A control box of up to 6 kg hangs on two of these rails, clear of the cabinet's sheet front, so the rails alone carry it. Each rail stands on a steel deck with M6 threads 18 and 40 mm in front of the plane of the box's flat back, and meets that back at M6 threads 84 and 128 mm above the deck. The box's centre of mass lies 60 mm ahead of its back, its underside is 25 mm above the deck, and someone may lean on its front edge, 120 mm ahead, with 100 N. Forty rails a year, used indoors.

Weight and hand together give 59 N × 60 mm + 100 N × 120 mm, or 15.5 N m, so 7.8 N m for each rail. An angle from 4 mm strip, 24 mm wide, takes that at 121 MPa in the full section and at most 170 MPa through the lower bolt hole. S355 leaves a factor of two there.

The foot runs forward under the box, 56 mm long, where there is free height and where it opposes the tipping. The upright is 140 mm tall, 12 mm beyond the top hole.

Laser cutting makes the outline and all four 6.6 mm holes in one pass; the holes' play lets the box be lined up with the front's opening. One bend of 4 mm inside radius finishes the shape, and zinc plating protects it. The same rail serves left and right.

The model, in CadQuery:

```python
"""Box rail. z = 0 is the deck and -x points forward; x = 0 is the upright's rear face, 4 mm behind the plane of the box's back."""

import cadquery as cq

CLEAR = {2: 2.4, 3: 3.4, 4: 4.5, 5: 5.5, 6: 6.6, 8: 9, 10: 11}  # ISO 273 medium

MIDDLE_Z = 222
BOX_Z = 314
RAIL_W = 24
RAIL_T = 4
RAIL_FOOT = 56
RAIL_BOLTS = (-8, 36)
RAIL_SCREWS = (22, 44)
RAIL_H = BOX_Z + RAIL_BOLTS[1] + 12 - MIDDLE_Z
RAIL_BOLT_Z = [BOX_Z + b - MIDDLE_Z for b in RAIL_BOLTS]

rail = (
    cq.Workplane("XZ")
    .moveTo(-RAIL_FOOT, 0)
    .lineTo(-2 * RAIL_T, 0)
    .tangentArcPoint((0, 2 * RAIL_T), relative=False)
    .lineTo(0, RAIL_H)
    .lineTo(-RAIL_T, RAIL_H)
    .lineTo(-RAIL_T, 2 * RAIL_T)
    .tangentArcPoint((-2 * RAIL_T, RAIL_T), relative=False)
    .lineTo(-RAIL_FOOT, RAIL_T)
    .close()
    .extrude(RAIL_W / 2, both=True)
    .copyWorkplane(cq.Workplane("XY"))
    .pushPoints([(-s, 0) for s in RAIL_SCREWS])
    .circle(CLEAR[6] / 2)
    .cutBlind(RAIL_T)
    .copyWorkplane(cq.Workplane("YZ"))
    .pushPoints([(0, z) for z in RAIL_BOLT_Z])
    .circle(CLEAR[6] / 2)
    .cutBlind(-RAIL_T)
)

result = rail
```
